Torque from a rover's wheel motor has to reach the wheel's disc, and the joint must come apart from outside. Datum: the disc's outer face.
- The motor's shaft is Ø8 mm and ends 6.5 mm outside the datum.
- Its key is 3 mm wide and 18 mm long with round ends. It lies from 12 mm inside to 6 mm outside, and its top is 5.2 mm from the axis.
- The aluminium disc is 4.5 mm thick, with a Ø16 bore and three M3 threads on a Ø24 circle.
- Behind the disc, a Ø18 space is free to 16 mm deep.
- Nothing may stand out more than 10 mm.
- Torque: 12 N m peak when driving, 16 N m from the brake, both ways, without rattle.
- Sand and dust. Four a year.

The key decides the material. It stands only 1.2 mm out of the shaft, and about 15 mm of it is straight. The set screw's Ø4 hole is wider than the key and takes 2.3 mm of that from the keyway's flank, so 12.7 mm bear. At 16 N m the force is 16 / 0.004 = 4 kN, or 4000 / (1.2 × 12.7) = 262 MPa on the flank. That leaves aluminium almost no margin under reversing load, so the cap is 420 stainless steel, which also needs no paint.

A spigot of Ø15.95 centres it in the disc and reaches 13 mm inward, so that the keyway covers the whole key. The Ø32 head is 7 mm thick. Three M3 screws on Ø24 carry 16 / 0.012 / 3 = 444 N each, with their heads in counterbores.

Reversing would make a loose key rattle. An M4 set screw, radially through the head, presses on it.

The body is turned from bar, the counterbores are milled, and the keyway is broached right through.

That leaves a slit over the key, 3 mm wide and 0.2 mm high, which would let dust through into the space behind the disc. So, once the set screw is tight, silicone sealant fills the last 1 mm of the keyway, outside the key, and covers the shaft's end; it is renewed whenever the cap has been off.

The part in CadQuery (millimetres):

```python
"""Drive cap. Keyed to the gearmotor's shaft, with a set screw on the key.

z runs outward along the shaft; the disc's outer face, the datum, lies at z = 73.
"""

import cadquery as cq

LEAD_IN = 0.5
SLIP = 0.05  # play of a pilot, taken off the male side
CLEAR = {2: 2.4, 3: 3.4, 4: 4.5, 5: 5.5, 6: 6.6, 8: 9}
DISC_FACE_W = 73
CAP_D, CAP_T, CAP_PCD, CAP_PILOT, CAP_START_W = 32, 7, 24, 16, 60
WHEEL_DRIVE_D = 8
WHEEL_KEY_W = 3
WHEEL_KEYWAY = 5.4


def keyway(width, to, length):
    """From the bore's axis toward +x."""
    return cq.Workplane("XY").box(to, width + 0.02, length, centered=(False, True, False))


bore, pilot, top = WHEEL_DRIVE_D / 2, (CAP_PILOT - SLIP) / 2, DISC_FACE_W + CAP_T
cap = (
    cq.Workplane("XZ")
    .polyline([
        (bore, CAP_START_W + LEAD_IN),
        (bore + LEAD_IN, CAP_START_W),
        (pilot - LEAD_IN, CAP_START_W),
        (pilot, CAP_START_W + LEAD_IN),
        (pilot, DISC_FACE_W),
        (CAP_D / 2, DISC_FACE_W),
        (CAP_D / 2, top - LEAD_IN),
        (CAP_D / 2 - LEAD_IN, top),
        (bore, top),
    ])
    .close()
    .revolve(360, (0, 0), (0, 1))
)

# right through; sealant fills the last 1 mm, outside the key
cap = cap.cut(keyway(WHEEL_KEY_W, WHEEL_KEYWAY, top - CAP_START_W).translate((0, 0, CAP_START_W)))

# the set screw runs out through the key
cap_screw = cq.Workplane("YZ", origin=(0, 0, DISC_FACE_W + CAP_T / 2)).circle(4 / 2).extrude(CAP_D / 2)
cap = cap.cut(cap_screw)

cap = (
    cap.faces(">Z")
    .workplane(origin=(0, 0, top))
    .polarArray(CAP_PCD / 2, 60, 360, 3)
    .cboreHole(CLEAR[3], 6, 3.2, depth=CAP_T)
)

result = cap
```
